A humanoid robot's elbow motor swings the forearm, and a second motor just below turns the hand about the forearm's length. This bracket joins the two. The datum is the elbow axis at the arm's centre line, with the arm hanging.

- Elbow output: face 43.5 mm inboard, looking inboard; pilot 35 mm, twelve M3 on 50 mm.
- Twist drive: a 66 mm drum on the centre line, reaching 74 mm up from its mounting face, which lies 118 mm down. Pilot 50 mm, six M3 on 59 mm. Its output face is 127.5 mm down.
- The upper arm's bracket fills a 39 mm radius round the elbow, outboard of the elbow output's face.
- The upper arm's heat sink begins 52 mm inboard and 34 mm above the elbow. The cheek swings past its outboard side as the elbow bends, up to 130°.
- M3 threads for cable ties at front and back, 120 mm down and 32 mm inboard.
- 12 N m in any direction from the load in the hand; 70 N m peak about the elbow; 36 N m peak from the twist drive about the forearm's length.
- One piece for left and right arms, 100 a year.

The elbow output is at one side and the twist drive on the centre line, so the bracket is a cheek with a cup at its foot. A second cheek would need its own bearing outboard, where the elbow drum already is.

The cheek is 7 mm thick, enough to sink the M3 heads, and passes the heat sink with 1.5 mm to spare. A 3 mm recess below the elbow leaves 4 mm between thicker rims. It is weak in sideways bending and in twist. Sideways, 12 N m on a section of about 200 mm³ gives 60 MPa. The twist drive's 36 N m peak, on a torsion constant of about 2700 mm⁴, gives about 93 MPa of shear in the 7 mm rims, where 7075-T6 yields at about 290 MPa. The 70 N m peak acts in the cheek's plane and gives only about 16 MPa. 7075-T6 carries all three with room for jolts.

The cup is 74 mm outside and 20 mm high. The drum passes through a 67 mm bore and is screwed to an 8 mm floor, which ends 1.5 mm short of the turning output. The piece is symmetrical front to back, with tie threads on both faces, so turning it over suits the other arm. It is milled from solid.

The model, in FreeCAD:

```python
"""Forearm bracket."""

import math
import FreeCAD as App
import Part
from FreeCAD import Vector


def polar(radius, angle, centre=(0, 0)):
    return centre[0] + radius * math.cos(math.radians(angle)), centre[1] + radius * math.sin(math.radians(angle))


def ring(d, count, first=0, centre=(0, 0)):
    """Points of a bolt circle."""
    return [polar(d / 2, first + 360 * k / count, centre) for k in range(count)]


# M3 screws
PITCH = 0.5  # ISO 261
CORE = 2.5
CLEARANCE = 3.4  # ISO 273
COUNTERBORE = 6.2
LEAD_IN = 0.5
RUNNING_GAP = 1.5

# forearm drive
FORE_D = 66
FORE_RING = 59  # bolt circle of the mount
FORE_NOSE = 50  # pilot of the mount
NOSE_H = 8
FORE_GRIP = NOSE_H - 3 - 0.4  # from the mount to the underside of the head
FORE_FACE = -127.5
FORE_MOUNT = FORE_FACE + NOSE_H + RUNNING_GAP
FORE_CUP = -106

# elbow drive
ELBOW_FACE = -43.5
ELBOW_PILOT = 35  # pilot of the output
ELBOW_CIRCLE = 50  # bolt circle of the output
ELBOW_GRIP = 3.6
YOKE = 7

TIE = (-32, -120)
TIE_THREAD = math.ceil(6 - 2 + 1.5 * PITCH)


def spot(axis, t, at=(0, 0)):
    """The point at t along an axis and at (u, v) across it."""
    u, v = at
    return Vector(*{"x": (t, u, v), "y": (u, t, v), "z": (u, v, t)}[axis])


def belt(axis, t, circles):
    """The outline of a taut belt round circles (u, v, radius), listed anticlockwise."""
    spans = []
    for (u0, v0, r0), (u1, v1, r1) in zip(circles, circles[1:] + circles[:1]):
        angle = math.degrees(math.atan2(v1 - v0, u1 - u0) - math.acos((r0 - r1) / math.hypot(u1 - u0, v1 - v0)))
        spans.append((angle, polar(r0, angle, (u0, v0)), polar(r1, angle, (u1, v1))))
    edges = []
    for k, (u, v, radius) in enumerate(circles):
        (a0, _, start), (a1, end, onward) = spans[k - 1], spans[k]
        middle = polar(radius, a0 + (a1 - a0) % 360 / 2, (u, v))
        edges.append(Part.Arc(spot(axis, t, start), spot(axis, t, middle), spot(axis, t, end)).toShape())
        edges.append(Part.LineSegment(spot(axis, t, end), spot(axis, t, onward)).toShape())
    return Part.Face(Part.Wire(edges))


def hole(axis, a, b, d, points=((0, 0),)):
    return [Part.makeCylinder(d / 2, abs(b - a), spot(axis, min(a, b), p), spot(axis, 1)) for p in points]


def bore(axis, mouth, floor, d):
    """A seat with a lead-in at its mouth."""
    way = 1 if floor > mouth else -1
    lead = Part.makeCone(d / 2 + LEAD_IN, d / 2, LEAD_IN, spot(axis, mouth), spot(axis, way))
    return lead.fuse(hole(axis, mouth + way * LEAD_IN, floor, d)[0])


def fillet_at(solid, radius, point):
    return solid.makeFillet(radius, [e for e in solid.Edges if (e.CenterOfMass - point).Length < 0.01])


inside, end, r = ELBOW_FACE, FORE_FACE + RUNNING_GAP, FORE_D / 2 + 4
outside = inside - YOKE

corners = [(outside, 32), (outside, end), (r, end), (r, FORE_CUP), (inside, FORE_CUP), (inside, 32), (outside, 32)]
part = Part.Face(Part.makePolygon([spot("y", -r, c) for c in corners])).extrude(Vector(0, 2 * r, 0))
part = fillet_at(part, 10, Vector(outside, 0, end))
part = fillet_at(part, 6.5, Vector(inside, 0, FORE_CUP))

# outlines seen along X and along Z
front = belt("x", -100, [(0, 0, 31), (20 - r, FORE_CUP + 10, 20), (1 - r, end - 5, 1), (r - 1, end - 5, 1), (r - 20, FORE_CUP + 10, 20)])
part = part.common(front.extrude(Vector(200, 0, 0))).removeSplitter()
top = belt("z", -200, [(0, 0, r), (-70, r - 1, 1), (-70, 1 - r, 1)])
part = part.common(top.extrude(Vector(0, 0, 300))).removeSplitter()

# cup for the forearm drive
cuts = hole("z", FORE_MOUNT, FORE_CUP, FORE_D + 1)

# recess in the outer face
corners = [(28, -96), (24, -38), (-24, -38), (-28, -96), (28, -96)]
recess = Part.Face(Part.makePolygon([spot("x", outside, c) for c in corners])).extrude(Vector(YOKE - 4, 0, 0))
cuts.append(recess.makeFillet(7, [e for e in recess.Edges if e.BoundBox.XLength > 1]))

# pilot bore and screw holes for the forearm drive, which is held by its front
points = ring(FORE_RING, 6)
cuts.append(bore("z", FORE_MOUNT, end, FORE_NOSE))
cuts += hole("z", FORE_MOUNT, end, CLEARANCE, points)
cuts += hole("z", FORE_MOUNT - FORE_GRIP, end, COUNTERBORE, points)

# pilot bore and screw holes for the elbow drive's output
points = ring(ELBOW_CIRCLE, 12)
cuts.append(bore("x", inside, outside, ELBOW_PILOT))
cuts += hole("x", inside, outside, CLEARANCE, points)
cuts += hole("x", inside - ELBOW_GRIP, outside, COUNTERBORE, points)

# tapped holes for the cable ties: drilled three pitches past the thread
for way in (-1, 1):  # it is turned over for the right arm
    cuts += hole("y", way * r, way * (r - TIE_THREAD), 3, [TIE])
    cuts += hole("y", way * r, way * (r - TIE_THREAD - 3 * PITCH), CORE, [TIE])

for tool in cuts:
    part = part.cut(tool)

result = part.removeSplitter()
Part.show(result)
```
